The top of a tiny servo houses its gears, guides its output and screws to the airframe by two 1.8 mm holes 19.5 mm apart. Measured from the middle of the case floor, it sits on a 16 x 8.2 mm tub at z = 10, round a 14.74 x 6.94 mm spigot 0.5 mm high, cut back round the three screws' pillars; screws 1 x 9 mm at (-7.1, ±3.2) have 1.8 mm heads and tips at z = 7.1, and another from below at (6.6, 2.7) ends at z = 12.05. At x = -3.9 turns a 3.93 mm journal above a 6.36 mm wheel, top z = 15.85 with the teeth bevelled 0.3 mm there, whose 0.8 mm step ends 86° each side of +x and must stop after 80° of turn, with the horn's 5.6 mm hub at z = 17.1 and a separate 6.59 mm wheel below, up to z = 11.3; at x = 0.1 a 0.6 mm post ends at z = 16.75 and carries a 6.44 mm wheel up to z = 12.8 and a 2.7 mm pinion up to z = 15.85, while the horn takes 3.3 N sideways at z = 20.3; 200,000 a year.

Only the last gears need the full height, so the cover is low at z = 14.1 with a turret to 16.7 over the output and a lobe over the post. It is moulded in PA6 and parted at the lugs' underside, where the core can form the whole gear room.

A moulded bore isn't true enough for the journal, so it is cored under size and reamed to 4.0 H7. A low ring on the turret lengthens the bearing to 0.9 mm, chamfer included, and stays 0.2 mm under the horn. Thrust faces at z = 16.0 leave both gears 0.15 mm of end play.

The post's blind seat needs more height than the turret has, so a 2 mm boss covers it. A lug behind the output reaches down to z = 15.2. It overlaps the wheel's step by 0.65 mm and serves as both stops.

The mounting lugs are 0.8 mm thick, with a cove at each root. Corner notches put the screw heads' seats at z = 16.1. The far end slopes and carries a small dimple.

CAD program (CadQuery, mm):

```python
"""Gear cover."""

import math
import cadquery as cq

CASE_L, CASE_W, CORNER_R, EDGE_R, DRAFT = 16.0, 8.2, 0.3, 0.15, 0.6
SEAM, FLAT_Z, TURRET_Z = 10.0, 14.1, 16.7
SLOPE_X, SLOPE_END_Z = 4.2, 13.1
LUG_T, LUG_SPAN, LUG_STRAIGHT, LUG_CORNER_R, LUG_COVE = 0.8, 23.2, 19.8, 0.8, 0.3
LUG_HOLE, LUG_PITCH = 1.8, 19.5
FLANK_X, FLANK_R, LOBE_R = -2.0, 1.6, 2.4  # the turret's flanks leave the sides at 45 degrees
BOSS_D, BOSS_H = 2.0, 0.6
RING_D, RING_H = 5.2, 0.2  # round the output, under the horn
DIMPLE_X, DIMPLE_D, DIMPLE_Z = 5.8, 1.5, 13.1
PIP_D, PIP_H = 0.6, 0.2  # in the middle of the dimple
WALL, ROOM_R, INSIDE_R = 0.6, 0.25, 0.15
LEAD_IN = 0.15
FINE_LEAD = 0.1
DECK_TOP = 9.7
OUTPUT_X, POST_X = -3.9, 0.1
STOP_ANGLE = 80
SCREW_X = 7.1
SCREW_Y = 3.2
COVER_SCREWS = [(-SCREW_X, -SCREW_Y), (-SCREW_X, SCREW_Y)]
NOTCH, NOTCH_R, TOP_SEAT_Z = 1.9, 0.8, 16.1
FLOOR_SCREW_L = 11.5
FLOOR_SCREW = (6.6, 2.7)
FLOOR_SEAT_Z = 0.55
CLEAR_D, PILOT_D, PILLAR_R, TIP_ROOM = 1.1, 0.8, 1.05, 0.55
OUTPUT_WHEEL = (0.25, 23, 0.06, 1.15, 1.1)
FACES = (0.6, 0.6, 1.25, 2.8)  # widths of the four wheels, the lowest first and the output's last: 40 MPa at most in their roots when stalled at 6 V
END_PLAY = 0.15
WHEEL_GAP = 0.25
WHEEL_Z = [DECK_TOP + END_PLAY + sum(FACES[:k]) + k * WHEEL_GAP for k in range(4)]
OUTPUT_Z = (WHEEL_Z[3], WHEEL_Z[3] + FACES[3], 19.7)
LOCATING_FIT = 0.01  # the post's upper end in its seat, on the diameter
THRUST_D = 2.0  # bosses that the gears run on
POST_D, POST_L, POST_Z = 0.6, 8, 8.75  # hardened and ground, h6, captive between two blind seats
JOURNAL_BORE = 4.0
JOURNAL_FIT = 0.07
THRUST_RING_D = 5.1
STOP_STEP, FULL_TEETH = 0.8, 11  # behind the teeth that do the work the wheel steps down; the ends of the step meet a lug in the cover
COVE_R = 2.9
COVE_H = 0.45
CEILING_Z = TURRET_Z - WALL
THRUST_Z = OUTPUT_Z[1] + END_PLAY
STOP_Z = THRUST_Z - STOP_STEP
STEP_ANGLE = 180 * FULL_TEETH / OUTPUT_WHEEL[1]
JOURNAL_D = JOURNAL_BORE - JOURNAL_FIT


def level(z, x=0.0):
    return cq.Workplane("XY", origin=(x, 0, z))


def polar(radius, degrees, x=0.0, y=0.0):
    return (x + radius * math.cos(math.radians(degrees)), y + radius * math.sin(math.radians(degrees)))


def edges_at(body, z):
    return body.edges().filter(lambda e: abs(e.BoundingBox().zmin - z) < 1e-3 and abs(e.BoundingBox().zmax - z) < 1e-3)


def rim_at(body, z, diameter):
    return edges_at(body, z).filter(lambda e: e.geomType() == "CIRCLE" and abs(2 * e.radius() - diameter) < 1e-3)


def rounded(z, corners):
    """A closed outline with a radius at each corner, given as (x, y, radius)."""
    plan = level(z)
    points = [cq.Vector(x, y, 0) for x, y, _ in corners]
    for k, (_, _, radius) in enumerate(corners):
        corner = points[k]
        before = (points[k - 1] - corner).normalized()
        after = (points[(k + 1) % len(points)] - corner).normalized()
        half = before.getAngle(after) / 2
        start = corner + before * (radius / math.tan(half))
        middle = corner + (before + after).normalized() * (radius / math.sin(half) - radius)
        end = corner + after * (radius / math.tan(half))
        plan = plan.lineTo(start.x, start.y) if k else plan.moveTo(start.x, start.y)
        plan = plan.threePointArc((middle.x, middle.y), (end.x, end.y))
    return plan.close()


def drafted(plan, rise, end_radius=0.0):
    """A plan extruded up from its level, its sides leaning in as a mould wants them, and its far edge rounded."""
    prism = plan.extrude(rise, taper=DRAFT)
    if end_radius:
        prism = prism.faces(">Z").edges().fillet(end_radius)
    return prism


def case_plan(z):
    x, y = CASE_L / 2, CASE_W / 2
    return rounded(z, [(-x, -y, CORNER_R), (x, -y, CORNER_R), (x, y, CORNER_R), (-x, y, CORNER_R)])


def room_plan(z):
    """The inside of the case, round the pillars of the screws."""
    x, y = CASE_L / 2 - WALL, CASE_W / 2 - WALL
    cover_x, cover_y = SCREW_X - PILLAR_R, SCREW_Y - PILLAR_R
    floor_x, floor_y = FLOOR_SCREW[0] - PILLAR_R, FLOOR_SCREW[1] - PILLAR_R
    return rounded(
        z,
        [
            (-x, -cover_y, ROOM_R),
            (-cover_x, -cover_y, PILLAR_R),
            (-cover_x, -y, ROOM_R),
            (x, -y, ROOM_R),
            (x, floor_y, ROOM_R),
            (floor_x, floor_y, PILLAR_R),
            (floor_x, y, ROOM_R),
            (-cover_x, y, ROOM_R),
            (-cover_x, cover_y, PILLAR_R),
            (-x, cover_y, ROOM_R),
        ],
    )


def turret_plan(z, inset=0.0):
    """The turret: as wide as the case over the output, then two flanks that run into the lobe over the post."""
    back, side = -CASE_L / 2 + inset, CASE_W / 2 - inset
    point = FLANK_X + CASE_W / 2

    # Centre of the round between side and flank
    flank_y = CASE_W / 2 - FLANK_R
    flank_x = point - FLANK_R * math.sqrt(2) - flank_y

    # Centre of the round between flank and lobe
    across = (point - POST_X) / math.sqrt(2) + CORNER_R
    along = math.sqrt((LOBE_R + CORNER_R) ** 2 - across**2)
    neck_x, neck_y = POST_X + (across - along) / math.sqrt(2), (across + along) / math.sqrt(2)
    neck_angle = math.degrees(math.atan2(neck_y, neck_x - POST_X))

    upper = [
        polar(LOBE_R - inset, neck_angle, POST_X),
        polar(CORNER_R + inset, (neck_angle + 180 + 225) / 2, neck_x, neck_y),
        polar(CORNER_R + inset, 225, neck_x, neck_y),
        polar(FLANK_R - inset, 45, flank_x, flank_y),
        polar(FLANK_R - inset, 67.5, flank_x, flank_y),
        polar(FLANK_R - inset, 90, flank_x, flank_y),
        polar(CORNER_R, 90, back + CORNER_R, side - CORNER_R),
        polar(CORNER_R, 135, back + CORNER_R, side - CORNER_R),
        polar(CORNER_R, 180, back + CORNER_R, side - CORNER_R),
    ]
    lower = [(x, -y) for x, y in upper]
    return (
        level(z)
        .moveTo(*lower[0])
        .threePointArc((POST_X + LOBE_R - inset, 0), upper[0])
        .threePointArc(upper[1], upper[2])
        .lineTo(*upper[3])
        .threePointArc(upper[4], upper[5])
        .lineTo(*upper[6])
        .threePointArc(upper[7], upper[8])
        .lineTo(*lower[8])
        .threePointArc(lower[7], lower[6])
        .lineTo(*lower[5])
        .threePointArc(lower[4], lower[3])
        .lineTo(*lower[2])
        .threePointArc(lower[1], lower[0])
        .close()
    )


def above_slope(drop=0.0):
    """All that lies above the slope."""
    fall = (FLAT_Z - SLOPE_END_Z) / (CASE_L / 2 - SLOPE_X)
    return (
        cq.Workplane("XZ")
        .polyline([(SLOPE_X, FLAT_Z - drop), (CASE_L, FLAT_Z - drop - fall * (CASE_L - SLOPE_X)), (CASE_L, TURRET_Z), (SLOPE_X, TURRET_Z)])
        .close()
        .extrude(CASE_W, both=True)
    )


def cover_room():
    """The gear room: what the cover's core forms."""
    room = drafted(room_plan(SEAM), FLAT_Z - WALL - SEAM).cut(above_slope(WALL))
    room = room.edges().filter(lambda e: e.BoundingBox().zmin > SLOPE_END_Z - 2 * WALL).fillet(INSIDE_R)
    room = room.union(drafted(turret_plan(SEAM, WALL), CEILING_Z - SEAM, end_radius=INSIDE_R))
    return room.intersect(drafted(room_plan(SEAM), CEILING_Z - SEAM))


def turret_foot():
    """The blend where the turret's flanks and lobe stand on the flat."""
    foot = drafted(turret_plan(SEAM), TURRET_Z - EDGE_R - SEAM)
    foot = foot.union(level(SEAM).box(2 * CASE_L, 2 * CASE_W, FLAT_Z - SEAM, centered=(True, True, False)))
    outline = cq.selectors.BoxSelector(
        (-CASE_L / 2, -CASE_W / 2, FLAT_Z - 0.01), (CASE_L / 2, CASE_W / 2, FLAT_Z + 0.01), boundingbox=True
    )
    foot = foot.edges(outline).fillet(EDGE_R)
    return foot.intersect(level(FLAT_Z, FLANK_X).box(CASE_L / 2, CASE_W - 2 * CORNER_R, WALL, centered=(False, True, True)))


# Skin: a drafted block with its slope, and the turret
cover = drafted(case_plan(SEAM), FLAT_Z - SEAM).cut(above_slope())
cover = cover.edges().filter(lambda e: e.BoundingBox().zmin > SLOPE_END_Z - WALL).fillet(EDGE_R)
cover = cover.union(drafted(turret_plan(SEAM), TURRET_Z - SEAM, end_radius=EDGE_R))
cover = cover.union(turret_foot())

# Mounting lugs, with a cove at each root
lug_bulge = (LUG_SPAN - LUG_STRAIGHT) / 2
lug_end_r = ((CASE_W / 2) ** 2 + lug_bulge**2) / (2 * lug_bulge)
lug_y = CASE_W / 2 - LUG_CORNER_R
lug_x = LUG_SPAN / 2 - lug_end_r + math.sqrt((lug_end_r - LUG_CORNER_R) ** 2 - lug_y**2)
lugs = (
    level(SEAM)
    .moveTo(-lug_x, lug_y)
    .threePointArc((LUG_CORNER_R - LUG_SPAN / 2, 0), (-lug_x, -lug_y))
    .lineTo(lug_x, -lug_y)
    .threePointArc((LUG_SPAN / 2 - LUG_CORNER_R, 0), (lug_x, lug_y))
    .close()
    .offset2D(LUG_CORNER_R)
)
cover = cover.union(drafted(lugs, LUG_T, end_radius=FINE_LEAD))
root = CASE_L / 2 - (LUG_T + LUG_COVE) * math.tan(math.radians(DRAFT))
cover = cover.union(
    cq.Workplane("XZ")
    .moveTo(-root, SEAM + LUG_T + LUG_COVE)
    .radiusArc((-root - LUG_COVE, SEAM + LUG_T), 1.2 * LUG_COVE)
    .lineTo(root + LUG_COVE, SEAM + LUG_T)
    .radiusArc((root, SEAM + LUG_T + LUG_COVE), 1.2 * LUG_COVE)
    .close()
    .extrude(CASE_W / 2 - 2 * CORNER_R, both=True)
)
cover = cover.cut(level(SEAM).rarray(LUG_PITCH, 1, 2, 1).circle(LUG_HOLE / 2).extrude(LUG_T))

# Boss over the gear post, and the ring round the output
cover = cover.union(level(TURRET_Z, POST_X).circle(BOSS_D / 2).extrude(BOSS_H))
boss_edges = edges_at(cover, TURRET_Z + BOSS_H).vals() + rim_at(cover, TURRET_Z, BOSS_D).vals()
cover = cover.newObject(boss_edges).fillet(EDGE_R)
cover = cover.union(level(TURRET_Z, OUTPUT_X).circle(RING_D / 2).extrude(RING_H))

# Gear room; cove under the screw notches; the lug that is both hard stops; thrust faces over the output and the post's gear; pad under the dimple
cover = cover.cut(cover_room())
cover = cover.union(
    turret_plan(CEILING_Z - COVE_H, WALL / 2)
    .extrude(COVE_H)
    .intersect(level(CEILING_Z, OUTPUT_X - CASE_L / 2).box(CASE_L, CASE_W, CASE_W))
)
cover = cover.cut(
    cq.Workplane(obj=cq.Solid.makeCone(COVE_R + COVE_H, COVE_R, COVE_H, cq.Vector(OUTPUT_X, 0, CEILING_Z - COVE_H)))
)
stop = STOP_ANGLE + STEP_ANGLE
sector = (
    level(STOP_Z, OUTPUT_X)
    .moveTo(*polar(JOURNAL_D / 2, -stop))
    .threePointArc((-JOURNAL_D / 2, 0), polar(JOURNAL_D / 2, stop))
    .lineTo(*polar(CASE_W, stop))
    .threePointArc((-CASE_W, 0), polar(CASE_W, -stop))
    .close()
    .extrude(CEILING_Z - STOP_Z)
)
cover = cover.union(turret_plan(STOP_Z, WALL / 2).extrude(CEILING_Z - STOP_Z).intersect(sector))
for x, diameter in ((OUTPUT_X, THRUST_RING_D), (POST_X, THRUST_D)):
    cover = cover.union(level(THRUST_Z, x).circle(diameter / 2).extrude(WALL))
pad = level(DIMPLE_Z - WALL, DIMPLE_X).circle(DIMPLE_D / 2 + WALL).extrude(2 * WALL)
pad = pad.union(
    level(DIMPLE_Z - WALL, DIMPLE_X).box(
        CASE_L / 2 - WALL / 2 - DIMPLE_X, DIMPLE_D + 2 * WALL, 2 * WALL, centered=(False, True, False)
    )
)
cover = cover.union(pad).cut(above_slope())
cover = cover.cut(level(DIMPLE_Z, DIMPLE_X).circle(DIMPLE_D / 2).extrude(FLAT_Z))
cover = cover.union(cq.Workplane(obj=cq.Solid.makeCone(PIP_D / 2, PIP_D / 4, PIP_H, cq.Vector(DIMPLE_X, 0, DIMPLE_Z))))

# Output bearing and the post's seat
cover = cover.cut(level(STOP_Z, OUTPUT_X).circle(JOURNAL_BORE / 2).extrude(TURRET_Z + RING_H - STOP_Z))
cover = cover.cut(
    cq.Workplane(
        obj=cq.Solid.makeCone(
            JOURNAL_BORE / 2 + FINE_LEAD, JOURNAL_BORE / 2 - FINE_LEAD, 2 * FINE_LEAD, cq.Vector(OUTPUT_X, 0, STOP_Z)
        )
    )
)
cover = rim_at(cover, THRUST_Z, JOURNAL_BORE).chamfer(FINE_LEAD)
cover = cover.cut(
    level(THRUST_Z, POST_X).circle((POST_D + LOCATING_FIT) / 2).extrude(POST_Z + POST_L + END_PLAY - THRUST_Z)
)
cover = rim_at(cover, THRUST_Z, POST_D + LOCATING_FIT).chamfer(FINE_LEAD)

# Screw notches and holes
cover = cover.cut(
    level(TOP_SEAT_Z)
    .pushPoints([(-CASE_L / 2, side * CASE_W / 2) for side in (-1, 1)])
    .rect(2 * NOTCH, 2 * NOTCH)
    .extrude(TURRET_Z)
    .edges("|Z")
    .fillet(NOTCH_R)
)
cover = cover.cut(level(SEAM).pushPoints(COVER_SCREWS).circle(CLEAR_D / 2).extrude(TOP_SEAT_Z - SEAM))
cover = cover.cut(
    level(SEAM).pushPoints([FLOOR_SCREW]).circle(PILOT_D / 2).extrude(FLOOR_SEAT_Z + FLOOR_SCREW_L + TIP_ROOM - SEAM)
)
cover = rim_at(cover, SEAM, PILOT_D).chamfer(LEAD_IN)
cover = rim_at(cover, TOP_SEAT_Z, CLEAR_D).chamfer(FINE_LEAD)

result = cover
```
